The rear of a small driverless warehouse vehicle rests on two swivel casters, and this part joins them to its welded steel base plate. Heights are from the floor and distances from the drive axle and the centreline. The base plate's top is at 29 mm, with a round opening of 128 mm for each caster, centred 290 mm back and 180 mm to either side. The casters' top plates, 80 mm square with M8 holes on 60 x 60 mm, meet the part at 90 mm. The load on one caster can reach 800 N, with its contact point up to 20 mm off the swivel axis. A battery tray rests on top, its underside at 96 mm; M6 battery screws come down 306 mm back and 75 mm to each side. A fuse holder needs M4 threads 290 mm back, 151 and 209 mm to the right. We build 100 a year, for dry indoor use.

The casters meet the part at 90 mm and the tray at 96, so a 6 mm plate fills the space between them. I laser-cut it from S235 and bend it once. The flange carries casters and tray, and the web stands on the base plate and is welded there.

The web lies from 218 to 224 mm back, just ahead of the caster openings, whose edge is at 290 - 64 = 226. The worst contact point is at 310 mm, so the bend sees 800 × (310 - 221) = 71 N m. Over only the caster plate's 80 mm width the section is 80 × 6² / 6 = 480 mm³, which gives 148 MPa against a yield of 235.

The flange ends at 332 mm and the beam is 444 mm long, so both caster plates lie fully on it. Caster holes are 9 mm. The M6 and M4 holes are tapped after welding, so that heat and spatter don't spoil them.

The model, in build123d:

```python
"""Rear beam. Carries the rear casters, the battery and the fuses."""

from build123d import *

CLEAR = {3: 3.4, 4: 4.5, 5: 5.5, 6: 6.6, 8: 9, 10: 11}
CASTER_X = 290
CASTER_Y = 180
CASTER_H = 90
CASTER_BOLTS = 60
BASE_Z, BASE_T = 21, 8
BASE_TOP = BASE_Z + BASE_T
BEAM_X, BEAM_T, BEAM_END, BEAM_Y = 218, 6, 332, 222
BEAM_TOP = CASTER_H + BEAM_T
BATTERY_BOLTS = [(306, -75), (306, 75)]
FUSE = ((CASTER_X, CASTER_Y), (26, 44, 26))
EAR = 7


def outline(*corners):
    """A polygon; a corner (x, y, r) is rounded."""
    with BuildSketch() as sketch:
        Polygon(*[c[:2] for c in corners], align=None)
        for x, y, *r in corners:
            if r and r[0]:
                fillet(sketch.vertices().sort_by_distance((x, y, 0))[0], r[0])
    return sketch.sketch


def bent(t, *points, r=None):
    """The section of a bent sheet. The metal lies left of the line through the points; r is the inside radius."""
    r, path = r or t, [Vector(p) for p in points]
    left = [(b - a).normalized().rotate(Axis.Z, 90) for a, b in zip(path, path[1:])]
    face, back = [], []
    for p, m, n in zip(path, left[:1] + left, left + left[-1:]):
        q, turn = p + (m + n) * (t / (1 + m.dot(n))), m.cross(n).Z
        radii = (0, 0) if abs(turn) < 1e-6 else (r + t, r) if turn > 0 else (r, r + t)
        face.append((p.X, p.Y, radii[0]))
        back.append((q.X, q.Y, radii[1]))
    return outline(*face, *back[::-1])


def square(side, x=0, y=0):
    return [(x + a * side / 2, y + b * side / 2) for a in (-1, 1) for b in (-1, 1)]


def holes(d, points, plane=Plane.XY, depth=1000):
    """Holes through the piece in hand, or to a depth on both sides of the plane."""
    with Locations(*[plane.location * Pos(*p) for p in points]):
        Hole(d / 2, depth)


def ears(case):
    """The screw holes of a flanged case."""
    (x, y), (_, width, _) = case
    return [(x, y + s * (width / 2 + EAR)) for s in (-1, 1)]


with BuildPart() as part:
    extrude(Plane.XZ * bent(BEAM_T, (BEAM_END, BEAM_TOP), (BEAM_X, BEAM_TOP), (BEAM_X, BASE_TOP), r=8), amount=BEAM_Y, both=True)
    holes(CLEAR[8], [p for s in (-1, 1) for p in square(CASTER_BOLTS, CASTER_X, s * CASTER_Y)])
    holes(4, ears(FUSE))
    holes(6, BATTERY_BOLTS)

result = part.part
```
